Needed: the lower end closure of a compressed-air vacuum gripper, 400 a year. Positions count from the middle of the back edge on the gasket face.

- It covers two housings that together measure 100 × 52 mm. Their vacuum chambers, centred about 41 mm from the back, must stay sealed at 85 kPa.
- A foam silencer stands on the cap at x ±25, 19 mm from the back: 22 mm outside, 14 mm bore. Exhaust must leave there without back pressure.
- Each housing takes four M4 screws; in all they lie at x ±5.5 and ±44.5, 5.5 and 28.5 mm from the back.
- 3 mm dowels at x ±25, 3 and 48.5 mm from the back, locate the housings and are held by the cap.
- The gasket is 1.5 mm sheet and must be squeezed to 1.15 mm, however hard the screws are tightened.

The cap is a lid, a locator and an outlet, with accurate dowel holes and a flat sealing face. I mill it from 6061-T6 and anodise it.

Each silencer gets a 16 mm hole right through. That is wider than its 14 mm bore, so the cap adds no throttle, and a 3 mm ledge still carries the foam. The face over the vacuum chambers stays solid.

Eight bosses, 7 mm across and 1.15 mm high, surround the screws. They land on the housings and end the gasket's squeeze at 23%, so screw torque can't crush it.

The block is 14 mm high. Counterbores 4.5 mm deep sink the 4 mm screw heads and leave 9.5 mm beneath them. Screw holes are 4.8 mm, since the dowels do the locating. Dowel holes are reamed 0.02 mm under size for a press fit, 5 mm deep. The front edge has a 9 mm chamfer.

The part in CadQuery (millimetres):

```python
"""Exhaust cap."""

from math import radians, tan
import cadquery as cq

BODY_PITCH = 50
BODY_D = 52
BODY_R = 1
WIDTH = 2 * BODY_PITCH
AXIS_Y = -19  # silencers and exhaust holes
CAP_DOWEL_YS = (-3, -48.5)
CAP_DOWEL_D = 3
CAP_DOWEL_REAM = 5
DOWEL_PILOT = 2.8
CHANNEL_X = 19.5
CHANNEL_YS = (-5.5, -28.5)
CHANNELS = [(side * CHANNEL_X, y) for y in CHANNEL_YS for side in (-1, 1)]
REAM_SHORT = 0.6  # a reamer ends this far above the floor
FINE_LEAD = 0.2  # lead-in of small holes where a land is narrow
CARBIDE_ANGLE = 140


def cone_length(wide, narrow, angle):
    return (wide - narrow) / 2 / tan(radians(angle / 2))


EXHAUST_CAP_H = 14
CAP_CHAMFER = 9
GASKET_GAP = 1.15
STOP_D = 7
BODY_XS = (-BODY_PITCH / 2, BODY_PITCH / 2)
CAP_DOWELS = [(x, y) for x in BODY_XS for y in CAP_DOWEL_YS]
CAP_SCREWS = [(x0 + x, y) for x0 in BODY_XS for x, y in CHANNELS]
CAP_CBORE_D, CAP_CBORE_L = 8, 4.5
EXHAUST_D = 16  # wider than the silencer's bore, so that it adds no back pressure
M4_CLEAR = 4.8
DOWEL_PRESS = 0.02


def reamed_hole(d, depth):
    """A blind hole for a cap's dowel, with the drill's hole below it."""
    pilot_depth = depth + REAM_SHORT
    return (
        cq.Workplane("XZ")
        .polyline(
            [
                (0, 0),
                (d / 2 + FINE_LEAD, 0),
                (d / 2, -FINE_LEAD),
                (d / 2, -depth),
                (DOWEL_PILOT / 2, -depth),
                (DOWEL_PILOT / 2, -pilot_depth),
                (0, -pilot_depth - cone_length(DOWEL_PILOT, 0, CARBIDE_ANGLE)),
            ]
        )
        .close()
        .revolve(360, (0, 0, 0), (0, 1, 0))
        .val()
    )


stops = cq.Workplane("XY").pushPoints(CAP_SCREWS).circle(STOP_D / 2).extrude(GASKET_GAP)
chamfer = (
    cq.Workplane("YZ", origin=(0, -BODY_D, -EXHAUST_CAP_H))
    .polygon(4, 2 * CAP_CHAMFER)
    .extrude(WIDTH, both=True)
)
dowel_hole = reamed_hole(CAP_DOWEL_D - DOWEL_PRESS, CAP_DOWEL_REAM)
dowel_holes = (
    cq.Workplane("XY").pushPoints(CAP_DOWELS).eachpoint(lambda loc: dowel_hole.moved(loc))
)
# seen from below, so y is reversed
outside = cq.Workplane(
    cq.Plane(origin=(0, 0, -EXHAUST_CAP_H), xDir=(1, 0, 0), normal=(0, 0, -1))
)

cap = (
    cq.Workplane("XY")
    .box(WIDTH, BODY_D, EXHAUST_CAP_H)
    .translate((0, -BODY_D / 2, -EXHAUST_CAP_H / 2))
    .edges("|Z")
    .fillet(BODY_R)
    .union(stops)
    .cut(chamfer)
    .copyWorkplane(outside)
    .pushPoints([(x, -y) for x, y in CAP_SCREWS])
    .cboreHole(M4_CLEAR, CAP_CBORE_D, CAP_CBORE_L)
    .cut(dowel_holes)
    .copyWorkplane(cq.Workplane("XY"))
    .pushPoints([(x, AXIS_Y) for x in BODY_XS])
    .hole(EXHAUST_D)
)

result = cap
```
